The base of a hospital bed robot has two long frame rails of slotted aluminium profile. Their four sawn ends show at the corners, at shin height, and need a cover.

- The rail's end face is 30 mm wide and 60 mm high, with outside corners of radius 2.
- It has two M8 threads, 11 mm deep, on the vertical middle line, 15 mm above and below the centre.
- The cover hides the slots and the sawn edge, and leaves nothing sharp for legs or cleaning cloths.
- It carries no working load, only knocks from shoes and door frames.
- Cover and fixings together stand out by 10 mm at most.
- It is wiped with disinfectant.
- Twenty are needed a year.

The cover only has to hide a 30 × 60 face and survive knocks, so a flat plate does it. I laser cut it from 3 mm aluminium 5052-H32 and powder coat it. At twenty a year a moulded cap would need a tool for nothing.

The outline repeats the rail's section, with the same 2 mm corners, so no edge stands proud. But the laser leaves the front edge square, with no radius at all, and that would be sharp for legs and cleaning cloths at shin height. So I have both faces deburred and the outer front edge rounded to 1 mm all round before the plate is coated. Two 9 mm holes, 15 mm either side of the centre, meet the threads and leave some play for the sawn and tapped rail.

M8 × 12 button screws suit the thickness: 3 mm is taken by the plate and 9 mm enters a thread of 11, so they clamp before they reach the bottom. Their heads are 4.4 mm high, which makes 7.4 mm in all, inside the 10 allowed.

The model, in CadQuery:

```python
"""End plate."""

import cadquery as cq

CLEAR = {3: 3.4, 4: 4.5, 5: 5.5, 6: 6.6, 8: 9}
P = 30

cover = (
    cq.Workplane("XY")
    .box(P, 2 * P, 3, centered=(True, True, False))
    .edges("|Z")
    .fillet(2)
    # Deburred on both faces, and rounded round the front for legs and cloths, before coating
    .faces(">Z")
    .edges()
    .fillet(1)
    .faces(">Z")
    .workplane(origin=(0, 0, 3))
    .pushPoints([(0, -P / 2), (0, P / 2)])
    .hole(CLEAR[8])
)

result = cover
```
